This sliding rod carries the tip of a rubber hardness gauge, takes 8.05 N along its axis at a reading of 100 and drives the dial, moving 2.8 mm inward from rest, dry, in some talc and rubber dust. Positions are from its front end at rest: an indenter with an M2.5 thread and a 5 mm shoulder screws into that end; bronze bushes of 4 mm bore guide the rod from 2.8 to 6.8 mm and from 66.1 to 70.1 mm; an M2 guide pin crosses it at 31.6 mm and holds a stop ring; and a spring of 2.9 mm inside and 4.1 mm outside diameter bears on it at 71.3 mm. A 12-tooth pinion of module 0.3 and 25° pressure angle, its axis parallel to the guide pin, sits 59.3 mm back and 3.5 mm to the side; we build 3,000 gauges a year.

One point on the dial is 0.025 mm of travel, so the rod has to slide freely and carry the rack without a joint. It is one piece of 303 stainless bar: turned, cross drilled and tapped, the rack milled, and the outside ground last, which also takes the burrs off the rack's edges.

The ground diameter is 3.97 mm, 0.03 mm under the bushes.

The rack's pitch line lies 1.7 mm off the axis: 3.5 mm less the pinion's 1.8 mm pitch radius. It has eight gaps, more of them ahead of the pinion than behind, because the rod only moves inward from rest. At full travel the last gap is still 1.7 mm short of the rear bush, so no tooth edge enters a bearing.

The rear face stands 1.2 mm beyond its bush, and the spring therefore always bears on the rod. A 2.7 mm peg, 1 mm long, centres it.

The front thread is tapped 5 mm deep.

The model, in FreeCAD:

```python
"""Spindle."""

import math

import FreeCAD as App
import Part
from FreeCAD import Vector

PLAY = 0.03
EDGE = 0.2
DRILL_POINT = 118
M2 = 2
TAP_DRILL = {1.6: 1.25, 2: 1.6, 2.5: 2.05, 3: 2.5}
STROKE = 2.5
TRAVEL = STROKE + 0.3  # spare travel
SPOT_Y = 27.5
FOOT_Y = -65
FOOT_L = 30.7
SPIGOT_L = 7.5
FOOT_ENGAGED = 12
SPINDLE_D, SPRING_Y, PEG_D, PEG_L = 4, 22.2, 2.7, 1
TIP_THREAD = 2.5
TIP_TAP = 5
TIP_PILOT = 6.5
RING_L = 5
MODULE, BACKLASH, PRESSURE_ANGLE = 0.3, 0.02, 25
RACK_PINION_TEETH, WHEEL_TEETH, CENTRE_TEETH, RACK_GAPS = 12, 59, 13, range(-5, 3)
COLLAR_Y = FOOT_Y + FOOT_L
LOWER_L = FOOT_ENGAGED - SPOT_Y - COLLAR_Y
RING_Y = SPIGOT_L - SPOT_Y
PIN_Y = RING_Y + RING_L / 2
SPINDLE_Y = -SPOT_Y - LOWER_L - TRAVEL
SPINDLE_L = SPRING_Y - SPINDLE_Y
RACK_LINE = SPINDLE_D / 2 - MODULE
CENTRES = MODULE * (WHEEL_TEETH + CENTRE_TEETH) / 2
RACK_X = -RACK_LINE - MODULE * RACK_PINION_TEETH / 2
RACK_Y = math.sqrt(CENTRES**2 - RACK_X**2)


def turned(*corners):
    """A body of revolution about z, from the (diameter, z) corners of its section."""
    points = [Vector(d / 2, 0, z) for d, z in corners]
    section = Part.Face(Part.makePolygon(points + points[:1]))
    return section.revolve(Vector(0, 0, 0), Vector(0, 0, 1), 360)


def drill_point(d, angle=DRILL_POINT):
    return d / 2 / math.tan(math.radians(angle / 2))


def tapped(d, depth, pilot, pilot_depth):
    """A blind tapped hole, going in along +z."""
    return turned((0, 0), (d, 0), (d, depth), (pilot, depth), (pilot, pilot_depth), (0, pilot_depth + drill_point(pilot)))


d, slope = SPINDLE_D - PLAY, math.tan(math.radians(PRESSURE_ANGLE))
gap = [(-RACK_LINE + deep, side * ((math.pi * MODULE / 2 + BACKLASH) / 2 - deep * slope)) for side in (1, -1) for deep in (-2 * MODULE, 1.25 * MODULE)[::side]]

spindle = turned((0, 0), (d - 2 * EDGE, 0), (d, EDGE), (d, SPINDLE_L), (PEG_D, SPINDLE_L), (PEG_D, SPINDLE_L + PEG_L), (0, SPINDLE_L + PEG_L))
spindle = spindle.cut(tapped(TIP_THREAD, TIP_TAP, TAP_DRILL[TIP_THREAD], TIP_PILOT))
spindle = spindle.cut(Part.makeCylinder(M2 / 2, 2 * SPINDLE_D, Vector(0, -SPINDLE_D, PIN_Y - SPINDLE_Y), Vector(0, 1, 0)))
for k in RACK_GAPS:
    z = RACK_Y - SPINDLE_Y + k * math.pi * MODULE
    points = [Vector(x, -SPINDLE_D, z + y) for x, y in gap]
    profile = Part.Face(Part.makePolygon(points + points[:1]))
    spindle = spindle.cut(profile.extrude(Vector(0, 2 * SPINDLE_D, 0)))

result = spindle
Part.show(result)
```
